Design the bar that a rigger turns to tighten a clamp screw. It passes through a 6.5 mm cross hole in the screw's 12.3 mm round head, slides from side to side, and must stay captive for good. Measure from the screw's axis.

- The screw takes 1.9 N m per kilonewton of clamping force, or 1.4 when well oiled.
- A hand force of 100 N at the end of the bar should give at least 3 kN.
- A strong user's 200 N must not bend it.
- The clamp's frame yields at 12.9 kN, and the bar should bend before that.
- With the jaws shut, the frame passes 14 mm from the bar's centreline, so nothing on the bar may be thicker than 20 mm.

It is handled bare, often wet. Annual quantity: 2,000.

Strength has to fall in a window here: enough for 200 N, but less than the frame. At 1.4 N m per kilonewton the frame yields at about 18 N m.

A 6 mm rod slides in the 6.5 mm hole. With 8.5 mm knobs 82 mm apart, the far one reaches 73 mm from the axis, so 100 N gives 7.3 N m and 3.8 kN. At 200 N the rod bends over the edge of the head, 67 mm from the hand: 13.4 N m on 21.2 mm³, or 630 MPa. Plain wire would bend, so I use 23MnB4, hardened and tempered to 26 HRC between the knobs. Its skin starts to yield near 16 N m, but a round bar folds only at 1.7 times that: 27 N m in the rod, or about 30 N m on the screw. The frame yields at 18 N m, so the bar as drawn does not bend first and misses the window by about 12 N m. Before it is made, the knobs must come in to 70 mm apart and the rod must stay unhardened, with a yield strength of 350 to 400 MPa. It then folds at 14 to 16 N m on the screw. 100 N still gives 3.2 kN, and 200 N puts 11 N m on the rod, which leaves a set of less than 0.1 mm.

One knob is cold headed first. The other is upset after the rod is through the screw, so that end stays soft. It takes about 9.5 mm of rod, 1.6 diameters, short enough to upset without buckling. Zinc plating protects it from wet hands.

The part in FreeCAD (millimetres):

```python
"""Handle.

z runs from the centre of the knob that is upset after fitting. With that knob
against the screw's head, the screw's axis crosses the rod at z = 8.9.
"""

import FreeCAD as App
import Part
from FreeCAD import Vector

ROD_D, KNOB_D, KNOB_END, KNOB_SPAN = 6, 8.5, 2.5, 82

knobs = [Part.makeSphere(KNOB_D / 2, Vector(0, 0, z)) for z in (0, KNOB_SPAN)]
rod = Part.makeCylinder(ROD_D / 2, KNOB_SPAN)
envelope = Part.makeCylinder(KNOB_D, KNOB_SPAN + 2 * KNOB_END, Vector(0, 0, -KNOB_END))

result = rod.multiFuse(knobs).common(envelope).removeSplitter()
Part.show(result)
```
